Two hydraulic cylinders raise the head of a dredging robot. Each hangs by its upper eye between a pair of these pieces on the body's front wall.

Requirements, measured from the pin's axis:
- The pin is an M16 bolt. The cylinder's eye is 34 mm across and 30 mm wide.
- The wall's upright face is 30 mm behind the axis. It ends 21 mm above the axis, where the wall leans back at 45 degrees. It is 3.4 mm steel.
- One cylinder pulls up to 12.3 kN, shared by two pieces. The pull points forward and 30 to 47 degrees downward as the head moves. Pushes are smaller, since the robot's nose lifts first.
- Under water, in grit. 240 a year.

Each piece takes 6.1 kN. The weak partner is the 3.4 mm wall, so the shape is chosen to spread the load over it.

It is a flat laser-cut plate of 12.7 mm S235, welded on. Its root runs 85 mm down the upright face and 25 mm up the slope. By crossing the bend it uses the stiffest line of the wall, and both faces share the pull.

The eye is round, 18 mm in radius, with a 16.5 mm hole. That leaves 9.75 mm on either side: 6,100 / (2 × 9.75 × 12.7) = 25 MPa. The pin bears with 6,100 / (16 × 12.7) = 30 MPa. At the steepest pull, 4.5 kN down and 4.1 kN forward bend the root with (4,500 × 30 + 4,100 × 21.5) / 15,300 = 15 MPa, and the forward pull adds 4 MPa of tension.

Straight tangents join eye and root, so there is no notch. The top ends in a blunt edge of about 6 mm, since a sharp tip would burn away in welding.

The model, in build123d:

```python
"""Ram lug."""

import math
from functools import cache
from build123d import *

LUG_T = 12.7
CLEAR = {3: 3.4, 5: 5.5, 6: 6.6, 8: 9, 10: 11, 12: 13.5, 16: 16.5}  # clearance holes; the M16 bolts are pins
BODY_FRONT = 560
CREASE_Z = 543
RAM_BASE = (530, 522)
RAM_LUG_R = 18


def eye_outline(eye, r, *corners):
    """A lug: round about its eye, with tangents to the first and last of its corners, which run anticlockwise."""
    eye, corners = Vector(eye), [Vector(c) for c in corners]
    first, last = [eye + (c - eye).normalized().rotate(Axis.Z, way * math.degrees(math.acos(r / (c - eye).length))) * r for c, way in ((corners[0], -1), (corners[-1], 1))]
    with BuildSketch() as outline:
        with BuildLine():
            sides = Polyline(first, *corners, last)
            TangentArc(last, first, tangent=sides % 1)
        make_face()
    return outline.sketch


@cache
def make_ram_lug():
    crease = Vector(BODY_FRONT - RAM_BASE[0], CREASE_Z - RAM_BASE[1])
    with BuildPart() as lug:
        extrude(eye_outline((0, 0), RAM_LUG_R, crease + (0, -85), crease, crease + (18, 18), crease + (14, 22)), amount=LUG_T, dir=(0, 0, 1))
        Hole(CLEAR[16] / 2)
    return lug.part


result = make_ram_lug()
```
